The front wall of a welding manipulator's box column carries the vertical guide rails and must catch the boom's saddle if its suspension fails. Measured from its foot and centre line, it stands on a base plate at 0, ends under a drive plate at 3,810 mm, closes side walls whose outer faces are 340 mm apart, and takes along its edges two rails 25.4 mm deep and 19 mm thick, 411 mm over their tips, each pressed inward with up to 11 kN by a roller. A sprung hook, 56 mm wide, 34 mm high and rounded below to 49 mm radius, can reach 20 mm past the wall's face; its underside travels from 1,024 mm, where a solid stop ends the lift, to 2,724 mm, and it must find a hold within 450 mm of free fall and then bears down with 40 kN (60 walls a year). Inside the column a counterweight of about 390 kg runs close behind the wall, between 670 and 3,500 mm; its guides leave a space 120 mm wide and 20 mm deep free along the wall's centre line.

The wall has to be a rail carrier and a ladder for the hook, so I cut it in one piece from 12.7 mm S235 plate. It is 360 mm wide: the rails then measure 411 mm over their tips, and 10 mm stands out past each side wall for a fillet weld. The rails are 19 mm thick, which leaves a 3 mm step on both faces for their welds.

The hook's holes are 100 mm across, 1 mm larger in radius than its underside, so it seats on an arc. Bearing pressure is 40,000/(56 × 12.7) = 56 MPa. The hook's 20 mm reach takes it right through the plate. A 420 mm pitch keeps the free fall under 450 mm.

The holes centred at 1,200 to 2,460 mm do the catching. The row also has holes at 780, 2,880 and 3,300 mm, and there is one more at 82 mm.

Left open, the row is a hand trap: each of its seven holes lets a hand through to the counterweight that runs behind it and can shear it against the hole's edge. So a channel of 2 mm sheet is welded to the wall's back over the row, from 700 to 3,380 mm, 114 mm wide and 14 mm deep outside. Its ends are closed, because they lie only 30 mm past the outermost holes, where hooked fingers still reach. The hook comes 7 mm through the plate and finds 12 mm there, and the counterweight's guides still pass 6 mm clear behind the channel and 3 mm clear on either side.

CAD program (FreeCAD, mm):

```python
"""Column front. The fall arrest hook drops into the row of holes."""

import FreeCAD as App
import Part
from FreeCAD import Vector

COL_H = 3810
COL_FACE_W = 360
RAIL_PLATE_T = 12.7
COL_HOLE_D, COL_HOLE_PITCH, COL_HOLE_FIRST, COL_HOLES, COL_HOLE_LOW = 100, 420, 780, 7, 82
GUARD_W, GUARD_DEPTH, GUARD_T, GUARD_ENDS = 114, 14, 2, (700, 3380)  # channel behind the row, outside sizes


def block(x0, x1, y0, y1, z0, z1):
    return Part.makeBox(x1 - x0, y1 - y0, z1 - z0, Vector(x0, y0, z0))


def holes(d, *points):
    return [Part.makeCylinder(d / 2, RAIL_PLATE_T + 2, Vector(x, y, -1)) for x, y in points]


plate = block(-COL_FACE_W / 2, COL_FACE_W / 2, 0, COL_H, 0, RAIL_PLATE_T)
plate = plate.cut(holes(COL_HOLE_D, (0, COL_HOLE_LOW), *[(0, COL_HOLE_FIRST + k * COL_HOLE_PITCH) for k in range(COL_HOLES)]))

# The welded channel keeps hands off the counterweight; it comes after the holes, which would pierce it
guard = block(-GUARD_W / 2, GUARD_W / 2, *GUARD_ENDS, -GUARD_DEPTH, 0)
guard = guard.cut(block(GUARD_T - GUARD_W / 2, GUARD_W / 2 - GUARD_T, GUARD_ENDS[0] + GUARD_T, GUARD_ENDS[1] - GUARD_T, GUARD_T - GUARD_DEPTH, 1))

result = plate.fuse(guard).removeSplitter()
Part.show(result)
```
